- Stops a 190 g battery pack from rattling in its bay in a floor robot.
- The pack is 68 mm long, 37 wide and 37 high, with its long edges rounded to 9.2 mm, and rests on ribs below.
- Datum: the top of the pack; the bay's roof lies 2.2 mm above it.
- The owner pushes the pack in from below and closes the bay by hand, so the force must stay low.
- The pad stays on the roof when the pack comes out.
- Knocks at walking pace or less; room temperature, somewhat warmer while charging.
- Yearly need 60,000.

The pad has to fill 2.2 mm at every tolerance and still let a hand close the bay. A strip of soft foam 3 mm thick is squeezed by 0.8 mm, about a quarter, which takes up the play without a hard push.

Between its rounded edges the pack's top is flat over only 37 − 2 × 9.2 = 18.6 mm. The strip is 12 mm wide, so it bears on the flat alone. At 56 mm long it stops 6 mm short of each end of the pack and still holds it level.

It is die cut from sheet with 2 mm corners, which are less likely to peel, and glued to the roof.

The model, in CadQuery:

```python
"""Battery pad."""

import cadquery as cq

BATTERY_PAD = (56, 12, 3)

result = (
    cq.Workplane("XY")
    .box(*BATTERY_PAD, centered=(True, True, False))
    .edges("|Z")
    .fillet(2)
)
```
